Two of these line the load brake of a linear actuator, one for push and one for pull, so 60,000 are needed a year.

- A hardened steel hub rubs on one face. Its flat runs from 12.3 to 35.4 mm in diameter, and the load is 10 kN turning and 18 kN at rest.
- Friction must stay between 0.08 and 0.12, in grease, at up to 132 rpm. Brake torque reaches 15 N m.
- The other face lies on a fixed steel seat with two holes, 4.3 mm across and 2 mm deep, at 10.5 mm radius. The part must not turn on this seat.
- A 12 mm shaft passes through the middle.
- A coil spring of 2 mm high wire wraps the hub's 36 mm drum and must not creep off its end.
- The surrounding cup has a 41 mm bore.

Rubbing should happen on the hardened hub only, so the disc carries two pegs on its back, 4 mm across and 1.5 mm long, that enter the seat's holes. Pressing forms disc and pegs together. The material is sintered bronze, and its pores are filled with oil to keep the friction low and steady.

The disc is 2 mm thick with a 13 mm bore, clear of the shaft. Its 40 mm rim stands 2 mm above the drum all round and stops the spring from walking off.

The rubbing ring, from 13 to 35.4 mm, has 851 mm², so 10 kN gives 11.8 MPa. If the pegs alone held 15 N m, each would carry 714 N, or 57 MPa in shear; friction on the back shares that. After sintering, the disc is pressed to thickness in a sizing die and then filled with oil. The rubbing face is not ground, as that would smear its pores shut and leave grit in them. Wear is to be tested.

The part in FreeCAD (millimetres):

```python
"""Friction disc. Two pegs on its back keep it still, so that it rubs on the hardened hub only; its rim keeps the spring on the drums."""

import FreeCAD as App
import Part
from FreeCAD import Vector

DISC_D, DISC_BORE, DISC_L, PEG_R, PEG_D, PEG_L = 40, 13, 2, 10.5, 4, 1.5  # a wet lining: oil-filled and greased, friction 0.08 to 0.12, 12 MPa at full thrust


def ring(inside, outside, length):
    return Part.makeCylinder(outside / 2, length).cut(Part.makeCylinder(inside / 2, length))


disc = ring(DISC_BORE, DISC_D, DISC_L)
pegs = [Part.makeCylinder(PEG_D / 2, PEG_L, Vector(0, y, -PEG_L)) for y in (PEG_R, -PEG_R)]

result = disc.multiFuse(pegs).removeSplitter()
Part.show(result)
```
